Inside a motor that is sealed except at its shaft, a ball bearing must stay put in its aluminium seat when the shaft pulls it outwards with 29 N, even if the spring that preloads it the other way fails, and this part holds it there. The bearing's outer ring spans 12.1 to 15 mm in diameter and stands 0.15 mm proud of the flat, 23 mm hub round it; three M1.6 threads lie in that hub at 9.3 mm radius, 120° apart. Taking the outer ring's face as datum, a potted winding begins 1.4 mm away, outside 23.4 mm diameter, and a 7.6 mm shaft turns through the middle. Plan for 50,000 a year.

A flat ring does this job, and a progressive die makes it in one pass from 1 mm galvanised DX51D strip. The cut edges stay bare, which is acceptable inside the housing.

The bore is 12.8 mm: it covers 1.1 mm of the outer ring all round and stays clear of the parts inside the ring, which turn or are thin. The outside is 23 mm, as wide as the hub. At 1 mm thick, the plate also stays short of the winding.

Because the bearing stands 0.15 mm proud, the screws press the plate on the ring before it can rest on the hub. The 29 N is then about 10 N for each screw. The 1.8 mm holes leave 1.3 mm of metal to the outer edge and 2 mm to the bore.

The model, in OpenSCAD:

```openscad
// Bearing retainer.

$fn = 96;

retainer = [23, 12.8, 1];  // outside, bore, length
retainer_r = 9.3;
retainer_angles = [0, 120, 240];
retainer_hole_d = 1.8;
eps = 0.01;

module tube(outside, bore, length) {
    difference() {
        cylinder(d = outside, h = length);
        translate([0, 0, -eps])
            cylinder(d = bore, h = length + 2 * eps);
    }
}

difference() {
    tube(retainer[0], retainer[1], retainer[2]);
    for (a = retainer_angles)
        rotate([0, 0, a])
            translate([retainer_r, 0, -eps])
                cylinder(d = retainer_hole_d, h = retainer[2] + 2 * eps);
}
```
